- Two coils of different phases share each stator slot of a servo motor. This part keeps them from touching, in the slot and where they turn over at its ends.
- Datum: the shaft's axis, radii along the slot's centre.
- Free lane between the coils: 3 mm wide with parallel sides, from the wedge at radius 27.25 to the slot liner at radius 36.95.
- Stack: 50 mm long; the end turns stand 11.2 mm beyond it at both ends.
- It slides in from one end after winding, and must stay put until varnish sets.
- Voltage between phases: 230 V supply, peaks of about 325 V.
- Temperature: 142 °C, class F.
- Needed: 45,000 a year.

A single flat film would insulate, but it would lie loose in a lane 3 mm wide. I fold the film into a hairpin as wide as the lane, so that one leg lies against each coil. The two legs also put two layers between the phases.

The film is PET, 0.25 mm thick, as a class F laminate that takes varnish. The fold is round, 3 mm across, and rests on the liner at the slot's bottom. The open edges end at the wedge, so the legs fill the full 9.7 mm of depth.

Its length is 50 + 2 × 12 = 74 mm, which carries it 0.8 mm past the outer ends of both end turns.

The blank is a plain rectangle, cut with a steel-rule die and folded hot once.

The part in OpenSCAD (millimetres):

```openscad
// Phase separator. A folded film that fills the needle's lane between two coils, from the wedge to the slot's bottom and on past both end turns.

$fn = 96;

SHEET_T = 0.5;
SHEETS = 100;
STACK_L = SHEETS * SHEET_T;
SLOT_MOUTH = 3;
SLOT_FOOT = 26.5;
SLOT_BOTTOM = 37.2;
FILM_T = 0.25;
WEDGE_T = 0.5;
END_TURN_L = 12;  // the end turns' 11.2, and 0.8 past them

eps = 0.01;

foot = SLOT_FOOT + FILM_T + WEDGE_T;
bottom = SLOT_BOTTOM - FILM_T;

// square at x = start, round at x = end
module lane(start, end, width) {
    translate([start, -width / 2])
        square([end - width / 2 - start, width]);
    translate([end - width / 2, 0])
        circle(d = width);
}

module separator() {
    linear_extrude(height = 2 * (STACK_L / 2 + END_TURN_L), center = true)
        difference() {
            lane(foot, bottom, SLOT_MOUTH);
            lane(foot - eps, bottom - FILM_T, SLOT_MOUTH - 2 * FILM_T);
        }
}

separator();
```
